- Purpose: hold a drum with 20 m of spare network cable beside the column of a travelling camera robot.
- Datum: the line where the column's side face meets the plane on which the drum's back rests; heights from the drum's axis.
- Column: two vertical slots, 45 and 85 mm from the datum along the side face, take M6 slot nuts at any height. The face ends at 105 mm.
- Drum: 120 mm across, axis 115 mm out from the column's face, with two M6 threads level at 85 and 145 mm.
- Drum and cable weigh 2.3 kg. The column accelerates at up to 15 m/s², square to the drum's seat.
- Visible in the studio, touched by hands; 100 a year.

Two flat seats at a right angle make this an angle with a single bend. Laser-cut steel sheet needs no tool at 100 a year, and paint gives the visible finish.

The acceleration decides the thickness: 2.3 kg x 15 m/s² x 0.115 m = 4 N·m bends the outer leg at the column. With a height of 130 mm and 3 mm of DC01 the section modulus is 195 mm³, and the stress about 20 MPa.

The leg on the column ends at 100 mm, 5 short of the column's edge. Its four 6.6 mm holes sit on the two slots, 45 mm above and below the drum's axis, so that the nuts share the weight's moment over 90 mm. The outer leg is 165 mm long, 20 past the last drum screw. The inside bend radius is one sheet thickness.

Hands touch the bracket, and square corners and sharp laser-cut edges would cut them. So the four free corners of its legs are rounded to 6 mm in the flat pattern, and the outline's edges are broken by 0.5 mm on both faces, ahead of bending and paint. The holes' edges are only deburred: they lie under the screw heads and against the seats, out of reach, and the heads keep their full bearing.

The model, in build123d:

```python
"""Reel bracket. An angle on the column's right side."""

from build123d import *

CLEARANCE = {2: 2.4, 3: 3.4, 4: 4.5, 5: 5.5, 6: 6.6, 8: 9}
COLUMN_W = 160
SLOT_PITCH = 40
BRACKET_T, BRACKET_H = 3, 130
BRACKET_CORNER, BRACKET_BREAK = 6, 0.5  # hands touch its corners and edges
COIL_X = 195
DRUM_SCREWS = 60
REEL_Y = -25
SLOTS = [(k - 1.5) * SLOT_PITCH for k in range(4)]


def folded(line, thickness, height):
    """Sheet that is bent along z; line is its middle, and the inner radius is one thickness."""
    with BuildPart() as sheet:
        with BuildSketch():
            with BuildLine():
                FilletPolyline(line, radius=1.5 * thickness)
            trace(line_width=thickness)
        extrude(amount=height / 2, both=True)
    return sheet.part


DRUM_X = COIL_X - COLUMN_W / 2
REEL_FOLDS = [(BRACKET_T / 2, COLUMN_W / 2 - REEL_Y - 5), (BRACKET_T / 2, BRACKET_T / 2), (DRUM_X + 50, BRACKET_T / 2)]
REEL_FIXINGS = [(y - REEL_Y, z) for y in SLOTS[2:] for z in (-45, 45)]

with BuildPart() as bracket:
    add(folded(REEL_FOLDS, BRACKET_T, BRACKET_H))
    fillet([edge for edge in bracket.edges() if round(edge.length, 3) == BRACKET_T], BRACKET_CORNER)
    # The outline on both faces: all edges but the smooth ones, across the sheet at its corners and along the bend
    chamfer([edge for edge in bracket.edges() if round(edge.length, 3) not in (BRACKET_T, BRACKET_H)], BRACKET_BREAK)
    with Locations([Pos(0, y, z) * Rot(0, 90, 0) for y, z in REEL_FIXINGS] + [Pos(DRUM_X + side * DRUM_SCREWS / 2, 0, 0) * Rot(90, 0, 0) for side in (-1, 1)]):
        Hole(CLEARANCE[6] / 2, depth=2 * BRACKET_T)

result = bracket.part
```
